- On the landing gear of a spraying drone, this part ties a leg to the crossbar that keeps the two legs apart.
- Leg: continuous round tube, 27 mm, with bends of 65 mm radius; the part slides on from the leg's end, may sit anywhere on the straight there and must be adjustable before it is tightened.
- Crossbar: round tube, 22 mm. Its axis meets the leg's at 80°, and its end stands 44 mm from the leg's axis.
- An M4 bolt crosses the bar 60 mm from the leg's axis, square to the plane of both tubes.
- Load: up to 240 N along the bar in a hard landing.
- Wet, dirty, close to the ground.
- One shape must serve all four corners; 1,600 a year.

The leg is continuous and the height needs adjusting, so the part wraps round the tube and clamps. Glass-filled nylon springs enough for that and doesn't corrode. At 1,600 a year one mould for all corners is reasonable, and a shape symmetrical about the plane of the tubes makes it possible.

A sleeve 32 mm long with a 2.9 mm wall surrounds the leg. It opens into two leaves with a slit between them, 1.7 mm wide at the leg, which three M3 screws draw together. The bar's socket takes 28 mm of tube and lies along the same slit, so a single slide forms both. Slit and socket widen outward by 0.55° a side to release it.

The M4 bolt carries the bar's pull: 240 N over two walls of 2.7 × 4 mm is about 11 MPa. Small bosses give its head and nut flat seats. The leg's bore lies aslant to the slide, so it is cored and then drilled true.

The part in FreeCAD (millimetres):

```python
"""Tee."""

import math
import FreeCAD as App
import Part
from FreeCAD import Vector

UP = Vector(0, 0, 1)
NORTH = Vector(0, 1, 0)
SIDES = (1, -1)


def tan(a):
    return math.tan(math.radians(a))


def spot(place, *point):
    return place.multVec(Vector(*point))


def outline(points, y):
    """A closed wire through (x, z) or (x, z, corner radius), square to Y."""
    corners = []
    for a, p, b in zip(points[-1:] + points[:-1], points, points[1:] + points[:1]):
        here = Vector(p[0], y, p[1])
        if len(p) < 3:
            corners.append((here, None, here))
            continue
        back = (Vector(a[0], y, a[1]) - here).normalize()
        on = (Vector(b[0], y, b[1]) - here).normalize()
        half = back.getAngle(on) / 2
        run = p[2] / math.tan(half)
        middle = here + (back + on).normalize() * (p[2] / math.sin(half) - p[2])
        corners.append((here + back * run, middle, here + on * run))
    edges = []
    for (start, middle, end), after in zip(corners, corners[1:] + corners[:1]):
        if middle is not None:
            edges.append(Part.Arc(start, middle, end).toShape())
        edges.append(Part.LineSegment(end, after[0]).toShape())
    return Part.Wire(edges)


def inset(points, t):
    """The same outline, t further in."""
    turn = math.copysign(1, sum(a[0] * b[1] - a[1] * b[0] for a, b in zip(points, points[1:] + points[:1])))
    out = []
    for a, p, b in zip(points[-1:] + points[:-1], points, points[1:] + points[:1]):
        u = Vector(p[0] - a[0], p[1] - a[1], 0).normalize()
        v = Vector(b[0] - p[0], b[1] - p[1], 0).normalize()
        move = Vector(-u.y - v.y, u.x + v.x, 0) * (turn * t / (1 + u.dot(v)))
        radius = [max(p[2] - t * math.copysign(1, u.cross(v).z * turn), 0.5)] if len(p) > 2 else []
        out.append((p[0] + move.x, p[1] + move.y, *radius))
    return out


def rod(point, way, d, length):
    return Part.makeCylinder(d / 2, length, point, way)


LEG_D = 27
BAR_D = 22
BAR_ANGLE = 80
TEE_D, TEE_H, TEE_SLIT, TEE_LEAF, TEE_BAR_AT, TEE_END = 33, 32, 1.5, 3.5, 44, 72
BAR_AXIS = App.Placement(Vector(0, 0, 0), App.Rotation(Vector(0, 1, 0), BAR_ANGLE))
TEE_FACE = TEE_SLIT / 2 + TEE_LEAF
TEE_SCREWS = [(22.5, 10), (22.5, -7), (spot(BAR_AXIS, 0, 0, 34).x, spot(BAR_AXIS, 0, 0, 34).z)]
TEE_BOLT_AT = 60
TEE_BOLT = spot(BAR_AXIS, 0, 0, TEE_BOLT_AT)
TEE_SOCKET_D, TEE_PLAY, BAR_PLAY = BAR_D + 6, 0.2, 0.25


def tee_slide(end=130):
    """The slit and the crossbar's socket, both widening outward."""
    slope, r = tan(0.55), (BAR_D + BAR_PLAY) / 2
    near, far = TEE_SLIT / 2, TEE_SLIT / 2 + slope * end
    profile = Part.makePolygon([
        Vector(-40, near, 4),
        Vector(-40, far, end),
        Vector(-40, -far, end),
        Vector(-40, -near, 4),
        Vector(-40, near, 4),
    ])
    slit = Part.Face(profile).extrude(Vector(80, 0, 0))
    length = end - TEE_BAR_AT
    socket = Part.makeCone(r, r + slope * length, length, Vector(0, 0, TEE_BAR_AT))
    return slit.fuse(socket).transformed(BAR_AXIS.toMatrix())


def make_tee():
    """A wrap-round clamp: a sleeve on the leg, two leaves, and a socket for the crossbar."""
    end = lambda x: (spot(BAR_AXIS, x, 0, TEE_BAR_AT).x, spot(BAR_AXIS, x, 0, TEE_BAR_AT).z)
    sleeve = rod(Vector(0, 0, -TEE_H / 2), UP, TEE_D, TEE_H)
    r = TEE_SOCKET_D / 2
    on_bar = [
        Part.makeCone(r - 2, r, 3, Vector(0, 0, TEE_BAR_AT - 3)),
        Part.makeCylinder(r, TEE_END - TEE_BAR_AT, Vector(0, 0, TEE_BAR_AT)),
    ]
    leaf = [(10, -TEE_H / 2 + 0.5), (25, -TEE_H / 2 + 2, 6), end(11), end(-11), (25, TEE_H / 2 + 0.5, 6), (10, TEE_H / 2 - 0.5)]
    leaves = []
    for s in SIDES:
        wires = [outline(leaf, 0), outline(inset(leaf, TEE_FACE * tan(1.5)), s * TEE_FACE)]
        leaves.append(Part.makeLoft(wires, True, True))
        on_bar.append(Part.makeCone(5.5, 5.2, r, Vector(0, 0, TEE_BOLT_AT), Vector(0, s, 0)))
    part = sleeve.multiFuse([shape.transformed(BAR_AXIS.toMatrix()) for shape in on_bar] + leaves).removeSplitter()

    part = part.cut(rod(Vector(0, 0, -TEE_H), UP, LEG_D + TEE_PLAY, 2 * TEE_H))
    part = part.cut(tee_slide())
    for x, z in TEE_SCREWS:
        part = part.cut(rod(Vector(x, -10, z), NORTH, 3.3, 20))
    part = part.cut(rod(TEE_BOLT + Vector(0, -20, 0), NORTH, 4.4, 40))
    return part.removeSplitter()


result = make_tee()
Part.show(result)
```
